The top plate closes the frame of a clean-room robot, round a drum that rises through it. Datum: the drum's axis, y to the rear.

- Below it stand two uprights, 60 x 20, at (±82, 148.5). Each has two M8 threads at ±12.5 and two 6 mm dowels at ±24 along x.
- Two side posts have M5 threads at (±142.5, -21) and (±142.5, -3).
- A bearing block hangs below on M5 at (±22, 134).
- Two buffers with 10 mm M6 studs hang at (±90, 101.5). The lift can press on them with up to 2,150 N in all.
- The drum is 234 across and must not touch.
- A 1.5 mm sheet cover lies flat on top. Outside it is 300 square, from y = -140 to 160, with corners cut 30, and has weld beads inside its upper edge. M4 screws hold it at (±143, 12), and a ring at (±5, ±131).
- 100 a year.

The plate ties four columns together and takes the lift's end stops, so it is one piece of 6061-T6, 12.5 mm thick, milled from plate and anodised. That thickness holds the buffers' 10 mm studs.

A 240 mm hole leaves 3 mm round the drum. The narrowest strip, in front, is 18 mm wide. The outline is 296 mm square, 0.5 mm inside the cover's sheet, and its upper edge has a 2.5 mm chamfer to clear the weld beads.

Since the cover lies flat on top, every frame screw is sunk: the M8 heads by 8.5 mm, which leaves 4 mm under them, and the M5 heads by 5.5. The dowel holes go right through. All holes are made from above in one clamping, so uprights, screw bearing and ring share one datum.

CAD program (FreeCAD, mm):

```python
"""Top plate. Ties the frame together.."""

import math
import FreeCAD as App
import Part
from FreeCAD import Vector


def grid(dx, dy, x=0.0, y=0.0):
    """The corners of a rectangle; two points if one side is 0."""
    return list(dict.fromkeys((x + i * dx / 2, y + j * dy / 2) for i in (-1, 1) for j in (-1, 1)))


CLEARANCE = {2.5: 2.9, 3: 3.4, 4: 4.5, 5: 5.5, 6: 6.6, 8: 9}  # ISO 273 medium
COUNTERBORE = {2.5: 5.5, 3: 6.5, 4: 8, 5: 10, 6: 11, 8: 14}
BODY_W = 300
BODY_FRONT = -140
BODY_BACK = 160
BODY_CORNER = 30
SHEET = 1.5
RING_SCREWS = grid(10, 262)
DRUM_HOLE = 240
TOP_T = 12.5
POST_T = 12
POST_Y = -12
POST_SCREWS = 18
POST_X = BODY_W / 2 - SHEET - POST_T / 2
TOP_SCREWS = grid(286, 0, y=12)
UPRIGHT_T = 20
UPRIGHT_SCREWS = 25
UPRIGHT_PINS = 48
RAIL_X = 82
RAIL_Y = BODY_BACK - SHEET - UPRIGHT_T
UPRIGHT_Y = RAIL_Y + UPRIGHT_T / 2
BLOCK_H = 30
SCREW_Y = 134
TOP_BLOCK_SCREWS = grid(44, 0)
BUFFER_X = 90
CARRIAGE_T = 14
CARRIAGE_Y1 = RAIL_Y - BLOCK_H
BUFFER_Y = CARRIAGE_Y1 - CARRIAGE_T / 2


def drill(part, points, d, depth):
    return part.cut([Part.makeCylinder(d / 2, depth, Vector(x, y, TOP_T - depth)) for x, y in points])


def counterbore(part, points, m, depth, sink):
    part = drill(part, points, CLEARANCE[m], depth)
    return drill(part, points, COUNTERBORE[m], sink)


def break_edge(part, size):
    """Chamfers the outline of the top face."""
    return part.makeChamfer(size, [e for e in part.Edges if e.CenterOfMass.z > TOP_T - 0.01])


def body_outline(inset=0.0):
    w, c, y0, y1 = BODY_W / 2 - inset, BODY_CORNER - inset * (2 - math.sqrt(2)), BODY_FRONT + inset, BODY_BACK - inset
    return [(-w, y0 + c), (-w + c, y0), (w - c, y0), (w, y0 + c), (w, y1 - c), (w - c, y1), (-w + c, y1), (-w, y1 - c)]


UPRIGHT_BOLTS = [p for s in (-1, 1) for p in grid(UPRIGHT_SCREWS, 0, s * RAIL_X, UPRIGHT_Y)]
UPRIGHT_DOWELS = [p for s in (-1, 1) for p in grid(UPRIGHT_PINS, 0, s * RAIL_X, UPRIGHT_Y)]
POST_BOLTS = grid(2 * POST_X, POST_SCREWS, y=POST_Y)
BUFFERS = grid(2 * BUFFER_X, 0, y=BUFFER_Y)
TOP_BLOCK_BOLTS = [(x, y + SCREW_Y) for x, y in TOP_BLOCK_SCREWS]

outline = [Vector(x, y, 0) for x, y in body_outline(SHEET + 0.5)]
part = Part.Face(Part.makePolygon(outline + outline[:1])).extrude(Vector(0, 0, TOP_T))
part = break_edge(part, 2.5)  # room for the covers' weld beads
part = drill(part, [(0, 0)], DRUM_HOLE, TOP_T)
part = counterbore(part, UPRIGHT_BOLTS, 8, TOP_T, 8.5)
part = drill(part, POST_BOLTS + TOP_BLOCK_BOLTS, CLEARANCE[5], TOP_T)
part = drill(part, POST_BOLTS + TOP_BLOCK_BOLTS, 9, 5.5)
part = drill(part, RING_SCREWS + TOP_SCREWS, 4, TOP_T)
part = drill(part, BUFFERS + UPRIGHT_DOWELS, 6, TOP_T)

result = part
Part.show(result)
```
